Closes the rear of a greased gear case and carries the input gear. Datum: the step inside the case, positive toward the gears.

- Case: 90 mm bore behind the step, 72 mm bore beyond it. Four M4 threads on an 81 mm circle, and one 4 mm dowel at 45° to them.
- Input gear: arrives with two sealed 15 × 28 × 7 mm bearings already pressed on, 7 mm apart, occupying −4 to +17 mm. Its teeth, 21 mm across, begin at +24 mm. It must slide in and stay put.
- The gear's rear end has a clip 21.5 mm across and must stay open to a splined shaft.
- Two shaft ends turn at +22 mm, 21 mm from the centre.
- Another part's rim comes up to −13 mm.
- The gear's side loads cancel; only its weight and spline friction act endwise.
- Grease must not leak round the outside. 120 a year.

Loads are small, but bearing bore and spigot must share one centre. Aluminium 6061, turned, does this cheaply and lightly.

An 8 mm flange, 89 mm across, lies against the step. With M4 heads on it the stack reaches −12 mm, 1 mm clear of the rim. A 71.96 mm spigot centres the cover in the case, so the dowel only sets its angle and gets a loose 4.1 mm hole. The spigot's groove holds a 69 × 2 mm O-ring.

The bearings are tight on the gear, so their outer rings must slip. The seat is 28.01 mm. A lip with a 25 mm bore stops the rings at the rear and still passes the clip. A circlip in a groove holds them at the front, with 0.1 mm of play at each end. It goes in over the gear's 21 mm teeth, so it must be an inverted circlip: a plain one's lugs reach further in than the teeth.

The 38 mm hub round the seat ends at +21 mm, 1 mm before the turning shafts.

The part in OpenSCAD (millimetres):

```openscad
// Gear cover. z = 0 is the flange's rear face; the datum, the step inside the case, is at z = 8, and the gears lie above it.

$fn = 192;
eps = 0.01;

LOCATE = 0.04;  // H7/g6 spigots; comes off the shaft
SNUG = 0.01;  // the slip fit of an outer ring
RING_FLOAT = 0.1;  // at each side of outer rings that lie between a lip and a circlip
EDGE = 0.5;  // edge breaks and lead-ins
MOUTH = 0.3;  // lead-in of the lip's bore and the dowel hole
CLEARANCE = 4.5;  // M4
B6902 = [15, 28, 7];  // bore, outside diameter, width
CENTRAL_SEAT_D = B6902[1] + SNUG;
SPACER_H = 7;
BORE_CLIP_GROOVE = 1.3;
BORE_CLIP_D = 29.4;
CASE_BORE = 72;
COVER_D = 89;
COVER_FLANGE = 8;
COVER_SPIGOT = 8;
COVER_H = 29;
COVER_HUB_D = 38;
COVER_LIP = 4;
COVER_LIP_BORE = 25;
// the spigot centres the cover, the dowel only clocks it
COVER_SCREW_R = 40.5;
COVER_DOWEL_ANGLE = 45;
COVER_DOWEL_HOLE = 4.1;
SEAL_GROOVE_D = 69;
SEAL_GROOVE_W = 2.7;
CENTRAL_SPAN = 2 * B6902[2] + SPACER_H;

COVER_SPIGOT_D = CASE_BORE - LOCATE;
COVER_SPIGOT_TOP = COVER_FLANGE + COVER_SPIGOT;
COVER_SEAL_Z = COVER_FLANGE + COVER_SPIGOT / 2;
COVER_CLIP_Z = COVER_LIP + CENTRAL_SPAN + RING_FLOAT;


// An outside edge, broken, where a diameter begins.
function start(d, z, size = EDGE) = [[d - 2 * size, z], [d, z + size]];

// An outside edge, broken, where a diameter ends.
function finish(d, z, size = EDGE) = [[d, z - size], [d - 2 * size, z]];

// A round piece from the (diameter, z) corners of its half section.
module turned(points) {
    rotate_extrude()
        polygon([for (p = points) [p[0] / 2, p[1]]]);
}

module body() {
    turned([
        // outside, upwards
        each start(COVER_D, 0),
        each finish(COVER_D, COVER_FLANGE),
        [COVER_SPIGOT_D, COVER_FLANGE],
        each finish(COVER_SPIGOT_D, COVER_SPIGOT_TOP),
        [COVER_HUB_D, COVER_SPIGOT_TOP],
        each finish(COVER_HUB_D, COVER_H),
        // inside, downwards
        [CENTRAL_SEAT_D + 2 * EDGE, COVER_H],
        [CENTRAL_SEAT_D, COVER_H - EDGE],
        [CENTRAL_SEAT_D, COVER_LIP - RING_FLOAT],
        [COVER_LIP_BORE, COVER_LIP - RING_FLOAT],
        [COVER_LIP_BORE, MOUTH],
        [COVER_LIP_BORE + 2 * MOUTH, 0]
    ]);
}

module seal_groove() {
    translate([0, 0, COVER_SEAL_Z])
        rotate_extrude()
            translate([SEAL_GROOVE_D / 2, -SEAL_GROOVE_W / 2])
                square([3, SEAL_GROOVE_W]);
}

module clip_groove() {
    translate([0, 0, COVER_CLIP_Z])
        cylinder(d = BORE_CLIP_D, h = BORE_CLIP_GROOVE);
}

module dowel_hole() {
    translate([0, 0, -1])
        cylinder(d = COVER_DOWEL_HOLE, h = COVER_FLANGE + 2);
    // chamfered upper mouth
    translate([0, 0, COVER_FLANGE - MOUTH])
        cylinder(d1 = COVER_DOWEL_HOLE,
                 d2 = COVER_DOWEL_HOLE + 2 * (MOUTH + eps),
                 h = MOUTH + eps);
}

difference() {
    body();
    seal_groove();
    clip_groove();

    for (angle = [0 : 90 : 270])
        rotate([0, 0, angle])
            translate([COVER_SCREW_R, 0, -1])
                cylinder(d = CLEARANCE, h = COVER_FLANGE + 2);

    rotate([0, 0, COVER_DOWEL_ANGLE])
        translate([COVER_SCREW_R, 0, 0])
            dowel_hole();
}
```
